This is the hand-held body of a pocket drafting ruler that rolls over paper and swings about a pin as a compass. Datum: centre of the underside, x along the length, z up.

- 50,000 a year, within 150 x 75 mm and below z 19. The drawing must show through.
- Axle: 3 mm steel along x at y −10.8, z 6.5. It enters from below and stays in for good. Roller hubs face the bearings at x ±36.1, with 0.2 to 0.4 mm total end float.
- Rollers: 14 mm diameter, x ±40.6 to ±50.6, with noses to ±51.4.
- Pin bush: M6 x 0.75 at x 0, y 24.5. Its 8 mm collar seats at z 7.
- For 0.5 mm lead: circles of 2 to 8 mm, arcs of 15 to 50 mm radius, millimetre and inch scales, a protractor.
- Loads: up to 115 N between the axle and either bearing; 50 N down on the pin, and 30 N sideways on it at z 15.

Clear SAN, injection moulded, puts plate, grip, bearings and boss in one piece. Everything draws straight up or down, so the tool needs no slides.

The plate is 2 mm thick and bevels to a 1 mm edge. Ticks are grooves in the underside, next to the paper. Pencil holes are diamonds, so a dragged lead settles in a corner on its arc. They and the round stencils widen upward for the pencil's cone.

The grip is a hollow box with 1.5 mm walls, 0.5 mm clear of the rollers at the sides. Two ribs, 2 mm thick at the roof, stand at x ±35 and leave 0.31 mm of end float. Their 3.1 mm seats are moulded open below. After the axle is in, a hot punch closes each with a 2 mm bridge. Under 115 N a seat bears 115 / (3 × 1.85) = 21 MPa.

The boss is 10.5 mm across at its foot, leaving 1.9 mm of wall round the thread below its rounded rim.

CAD program (CadQuery, mm):

```python
"""Body. Before staking, both bearings are open downward."""

import cadquery as cq
from math import radians, sqrt, tan

LENGTH, WIDTH, BEVEL_W, CORNER_R = 130, 65, 5, 0.5
PLATE_T, EDGE_T = 2, 1
DRAFT = 2
INCH = 25.4
HOLE_TAPER = 10
DIAMOND = 1.7
PIVOT_Y = 24.5
HOLE_PITCH = 5
COMPASS_RADII = range(10, 56, HOLE_PITCH)
UPPER_ROW_Y, LOWER_ROW_Y, CENTRE_HOLES = 15.8, 5.8, 3
INCH_ROW_Y, INCH_PITCH, INCH_HOLES = -24, INCH / 4, 19
PENCIL = 0.6  # a stencil is so much wider than the circle that it draws
STENCILS = {  # circle: centre
    1: (47.5, UPPER_ROW_Y), 2: (40.5, UPPER_ROW_Y), 3: (32.5, UPPER_ROW_Y),
    4: (-34.5, UPPER_ROW_Y), 5: (-45, UPPER_ROW_Y),
    6: (-50, LOWER_ROW_Y), 7: (-39.5, LOWER_ROW_Y), 8: (-29, LOWER_ROW_Y),
    9: (32.5, LOWER_ROW_Y), 10: (47.5, LOWER_ROW_Y),
}
TICK_W, TICK_DEPTH = 0.4, 0.2
TICK_START, TICK_SHORT, TICK_MID, TICK_LONG = 0.6, 3, 4, BEVEL_W  # from the edge
TICK_CLEAR_R = 6.5  # kept free round the boss
FAR_SCALE, SIDE_SCALE, NEAR_SCALE = LENGTH - 2 * BEVEL_W, WIDTH - 2 * BEVEL_W, 5 * INCH
CENTRING_TICK, TICK_GAP = 1.4, 0.3  # ticks stop short of the holes, so that no pencil catches
DEGREE_STEP, DEGREE_LONG_STEP = 3, 15
DEGREE_R, DEGREE_R_SHORT, DEGREE_R_MID, DEGREE_R_LONG = 25.3, 22, 20.3, 19  # outer end, inner ends
RAYS = [(0, 7, 8.5), (45, 7, 16), (45, 30, 35.5), (90, 10.2, 14.5), (90, 17.5, DEGREE_R)]  # angle, radii
BASE_DASHES = 4  # the base line goes on between the first holes
GRIP_L, GRIP_W, GRIP_H, WALL = 107, 18.5, 16.5, 1.5
GRIP_CORNER_R, GRIP_EDGE_R, INSIDE_CORNER_R, INSIDE_R = 2.5, 1.5, 1.2, 0.5
RIB_X, RIB_T, RIB_FOOT, RIB_ROOT_R = 35, 2, 0.5, 0.3
RIB_DRAFT = 0.5
GATE_RING_D, GATE_RING_R, MARK_DEPTH = 7.5, 0.8, 0.1  # shallow ring round the sprue
ROOF = GRIP_H - WALL
AXLE_Y = -10.8
AXLE_D = 3
ROLLER_D = 14
END_FLOAT = 0.1  # between each hub and the root of its rib
PROUD = 0.5  # rollers below the underside
AXLE_Z = ROLLER_D / 2 - PROUD
HUB_X = RIB_X + RIB_T / 2 + END_FLOAT
SEAT_D = 3.1
BRIDGE_T, BRIDGE_GAP, PUNCH_W = 2, 0.2, 6
BRIDGE_Z = AXLE_Z - AXLE_D / 2 - BRIDGE_GAP - BRIDGE_T
BOSS_D, BOSS_H, BOSS_DRAFT = 10.5, 7, 3
EJECTOR_D, EJECTOR_PITCH = 2.8, 11  # marks in the underside, on both sides of the boss
THREAD_D = 6
BREAK = 0.15  # broken edges


def groove(start, end):
    """One V-shaped tick along x, in the underside."""
    return (
        cq.Workplane("YZ", origin=(start, 0, 0))
        .polyline([(0, TICK_DEPTH), (-TICK_W, -TICK_DEPTH), (TICK_W, -TICK_DEPTH)])
        .close()
        .extrude(end - start)
        .val()
    )


def edge_scale(corner, inward, pitch, lengths):
    """Ticks along an edge, from corner on, anticlockwise round the plate."""
    edge = cq.Location((*corner, 0), (0, 0, 1), inward)
    return [groove(TICK_START, length).moved(edge * cq.Location((0, -i * pitch, 0))) for i, length in enumerate(lengths)]


def radial_ticks(centre, angles, inner, outer):
    return [groove(inner, outer).moved(cq.Location((*centre, 0), (0, 0, 1), angle)) for angle in angles]


def scales():
    """All ticks: millimetres at the far and right edges, sixteenths at the others, protractor, stencils."""
    sixteenth = INCH / 16
    metric = [TICK_SHORT if i % 5 else TICK_LONG for i in range(FAR_SCALE + 1)]
    imperial = [TICK_SHORT if i % 2 else TICK_MID if i % 4 else TICK_LONG for i in range(round(NEAR_SCALE / sixteenth) + 1)]
    far = [min(length, WIDTH / 2 - PIVOT_Y - sqrt(max(TICK_CLEAR_R**2 - (i - FAR_SCALE / 2) ** 2, 0))) for i, length in enumerate(metric)]
    ticks = edge_scale((FAR_SCALE / 2, WIDTH / 2), 270, 1, far)
    ticks += edge_scale((LENGTH / 2, -SIDE_SCALE / 2), 180, 1, metric[:SIDE_SCALE + 1])
    ticks += edge_scale((-LENGTH / 2, SIDE_SCALE / 2), 0, sixteenth, imperial[:int(SIDE_SCALE / sixteenth) + 1])
    ticks += edge_scale((-NEAR_SCALE / 2, -WIDTH / 2), 90, sixteenth, imperial)
    clear = DIAMOND / sqrt(2) + TICK_GAP
    rays = RAYS + [(0, r + clear, r + HOLE_PITCH - clear) for r in COMPASS_RADII[:BASE_DASHES]]
    for angle in range(2 * DEGREE_STEP, 90, DEGREE_STEP):
        inner = DEGREE_R_SHORT if angle < DEGREE_LONG_STEP else DEGREE_R_MID if angle % DEGREE_LONG_STEP else DEGREE_R_LONG
        rays.append((angle, inner, DEGREE_R))
    for angle, inner, outer in rays:
        ticks += radial_ticks((0, PIVOT_Y), {-angle, angle - 180}, inner, outer)
    for d, centre in STENCILS.items():
        ticks += radial_ticks(centre, range(0, 360, 90), (d + PENCIL) / 2 + TICK_GAP, (d + PENCIL) / 2 + CENTRING_TICK)
    return ticks


def plate_section(plane, width):
    """Long bar with the drafted and bevelled section of the plate."""
    edge = width / 2 - EDGE_T * tan(radians(DRAFT))
    flat = width / 2 - PLATE_T * tan(radians(DRAFT)) - BEVEL_W
    return (
        cq.Workplane(plane)
        .polyline([
            (-width / 2, 0), (width / 2, 0), (edge, EDGE_T),
            (flat, PLATE_T), (-flat, PLATE_T), (-edge, EDGE_T),
        ])
        .close()
        .extrude(LENGTH, both=True)
    )


def drafted_block(length, width, corner_r, height, edge_r):
    """Block at the grip, with rounded corners and a rounded top edge."""
    outline = cq.Sketch().rect(length, width).vertices().fillet(corner_r)
    return (
        cq.Workplane("XY", origin=(0, AXLE_Y, 0))
        .placeSketch(outline)
        .extrude(height, taper=DRAFT)
        .faces(">Z")
        .edges()
        .fillet(edge_r)
    )


staked = True

ticks = scales()
body = (
    plate_section("XZ", LENGTH)
    .intersect(plate_section("YZ", WIDTH))
    .edges(cq.selectors.BoxSelector((-LENGTH, -WIDTH, 0.1), (LENGTH, WIDTH, EDGE_T - 0.1)))
    .fillet(CORNER_R)
)

# grip, hollow from below
body = (
    body.union(drafted_block(GRIP_L, GRIP_W, GRIP_CORNER_R, GRIP_H, GRIP_EDGE_R))
    .edges(cq.selectors.BoxSelector(
        (-GRIP_L / 2, AXLE_Y - GRIP_W / 2, EDGE_T),
        (GRIP_L / 2, AXLE_Y + GRIP_W / 2, PLATE_T + 0.1),
    ))
    .fillet(INSIDE_R)
)
body = body.cut(drafted_block(GRIP_L - 2 * WALL, GRIP_W - 2 * WALL, INSIDE_CORNER_R, ROOF, INSIDE_R))
gate_ring = (
    cq.Workplane("XZ", origin=(RIB_X, AXLE_Y, GRIP_H + GATE_RING_R - MARK_DEPTH))
    .moveTo(GATE_RING_D / 2, 0)
    .circle(GATE_RING_R)
    .revolve(360, (0, 0, 0), (0, 1, 0))
)
body = body.cut(gate_ring)

# ribs with the bearings
foot = RIB_T / 2 - (ROOF - RIB_FOOT) * tan(radians(RIB_DRAFT))
rib = (
    cq.Workplane("XZ", origin=(0, AXLE_Y, 0))
    .polyline([(-foot, RIB_FOOT), (foot, RIB_FOOT), (RIB_T / 2, ROOF), (-RIB_T / 2, ROOF)])
    .close()
    .extrude((GRIP_W - WALL) / 2, both=True)
)
body = (
    body.union(rib.translate((-RIB_X, 0, 0)))
    .union(rib.translate((RIB_X, 0, 0)))
    .edges()
    .filter(lambda e: abs(abs(e.Center().x) - RIB_X) < RIB_T and RIB_FOOT + 1 < e.Center().z < ROOF + 0.1)
    .fillet(RIB_ROOT_R)
)
mouth = SEAT_D / 2 + AXLE_Z * tan(radians(RIB_DRAFT))
seats = (
    cq.Workplane("YZ", origin=(0, AXLE_Y, 0))
    .moveTo(-mouth, 0)
    .lineTo(mouth, 0)
    .lineTo(SEAT_D / 2, AXLE_Z)
    .threePointArc((0, AXLE_Z + SEAT_D / 2), (-SEAT_D / 2, AXLE_Z))
    .close()
    .extrude(HUB_X, both=True)
)
if staked:
    bridge = cq.Workplane("XY", origin=(0, AXLE_Y, BRIDGE_Z)).box(
        2 * HUB_X, PUNCH_W, BRIDGE_T, centered=(True, True, False)
    )
    punch = cq.Workplane("XY", origin=(0, AXLE_Y, 0)).box(
        2 * HUB_X, PUNCH_W, BRIDGE_Z, centered=(True, True, False)
    )
    seats = seats.cut(bridge).union(punch)
body = body.cut(seats)

# boss, tapped for the bush
boss = (
    cq.Workplane("XY", origin=(0, PIVOT_Y, 0))
    .circle(BOSS_D / 2)
    .extrude(BOSS_H, taper=BOSS_DRAFT)
    .faces(">Z")
    .edges()
    .fillet(INSIDE_R)
)
body = (
    body.union(boss)
    .edges(cq.selectors.BoxSelector(
        (-BOSS_D / 2, PIVOT_Y - BOSS_D / 2, EDGE_T),
        (BOSS_D / 2, PIVOT_Y + BOSS_D / 2, PLATE_T + 0.1),
    ))
    .fillet(INSIDE_R)
)
thread = cq.Workplane("XY", origin=(0, PIVOT_Y, 0)).circle(THREAD_D / 2).extrude(BOSS_H)
rim = THREAD_D / 2 + BREAK
body = (
    body.cut(thread)
    .edges(cq.selectors.BoxSelector(
        (-rim, PIVOT_Y - rim, BOSS_H - BREAK),
        (rim, PIVOT_Y + rim, BOSS_H + BREAK),
        boundingbox=True,
    ))
    .chamfer(BREAK)
)
ejector_marks = (
    cq.Workplane("XY", origin=(0, PIVOT_Y, 0))
    .rarray(EJECTOR_PITCH, 1, 2, 1)
    .circle(EJECTOR_D / 2)
    .extrude(MARK_DEPTH)
)
body = body.cut(ejector_marks)

# pencil holes and stencils
spread = PLATE_T * tan(radians(HOLE_TAPER))
diamond = (
    cq.Workplane("XY")
    .rect(DIAMOND, DIAMOND)
    .workplane(offset=PLATE_T)
    .rect(DIAMOND + 2 * spread, DIAMOND + 2 * spread)
    .loft(ruled=True)
    .rotate((0, 0, 0), (0, 0, 1), 45)
    .val()
)
points = [(side * r, PIVOT_Y) for r in COMPASS_RADII for side in (-1, 1)]
for y, pitch, count in (UPPER_ROW_Y, HOLE_PITCH, CENTRE_HOLES), (INCH_ROW_Y, INCH_PITCH, INCH_HOLES):
    points += [((i - (count - 1) / 2) * pitch, y) for i in range(count)]
holes = [diamond.moved(cq.Location((x, y, 0))) for x, y in points]
for d, (x, y) in STENCILS.items():
    r = (d + PENCIL) / 2
    holes.append(cq.Solid.makeCone(r, r + spread, PLATE_T, cq.Vector(x, y, 0)))
body = body.cut(cq.Workplane("XY").newObject(holes))
body = body.cut(cq.Workplane("XY").newObject(ticks))

result = body
```
